Inside a sealed diode, a stiff copper lead stands over a soldered chip. As the diode warms and cools between -40 and 150 °C, the distance between them changes by 0.011 mm. Your part joins the two and must not load the chip with more than 20 N.

Take the disc on top of the chip as datum: flat, 4.2 mm across. The lead's flat head, 3.2 mm across, is on the same axis with its underside 3.8 mm up. Both faces are soldered to your part. The steel case round it, 3.65 mm from the axis, stands at up to 1,200 V to it, so keep 1.2 mm away.

It carries 40 A rms and may lose 0.2 W. The diode spins, with 6,000 m/s² sideways. Yearly need: 300,000, fed by machine.

A straight link of this section would be far too stiff, so the path is folded. Soft copper strip, 3 × 0.6 mm, is bent to an S with two 180° bends of 0.5 mm inside radius. Three layers and two gaps make up the 3.8 mm exactly.

I estimate 15 N for the full 0.011 mm, to be tested. At the bend a straight bar would see 15 × 1.25 / 0.18 = 104 MPa over the whole swing. So tight a curve raises that by a third on its inside, to about 140 MPa, or 70 either way from the middle. Soft copper starts to yield at about that, so the test must include repeated warming and cooling.

The current path is about 6 mm long in 1.8 mm², which loses about 0.1 W at 40 A. The strip weighs about 0.16 g, so rotation pulls with only 1 N.

Each foot has 2 mm of flat for solder. Overall it is 3.1 × 3 mm, so its corners stay 1.5 mm from the case. The S is the same either way up, which suits machine feeding. It is cropped and folded on a multi-slide, then nickel-plated.

CAD program (CadQuery, mm):

```python
"""Relief strip."""

import cadquery as cq

STRIP_W, STRIP_T, STRIP_R, STRIP_FOOT, STRIP_MIDDLE = 3, 0.6, 0.5, 2, 0.9

outer_r = STRIP_R + STRIP_T
pitch = 2 * STRIP_R + STRIP_T  # height from one leg to the next
bend_x = STRIP_MIDDLE / 2
end_x = STRIP_FOOT - bend_x
height = 2 * pitch + STRIP_T

strip = (
    cq.Workplane("XZ")
    .moveTo(-end_x, 0)
    .lineTo(bend_x, 0)
    .threePointArc((bend_x + outer_r, outer_r), (bend_x, 2 * outer_r))
    .lineTo(-bend_x, 2 * outer_r)
    .threePointArc((-bend_x - STRIP_R, outer_r + pitch), (-bend_x, 2 * pitch))
    .lineTo(end_x, 2 * pitch)
    .lineTo(end_x, height)
    .lineTo(-bend_x, height)
    .threePointArc((-bend_x - outer_r, outer_r + pitch), (-bend_x, pitch))
    .lineTo(bend_x, pitch)
    .threePointArc((bend_x + STRIP_R, outer_r), (bend_x, STRIP_T))
    .lineTo(-end_x, STRIP_T)
    .close()
    .extrude(STRIP_W / 2, both=True)
)

result = strip
```
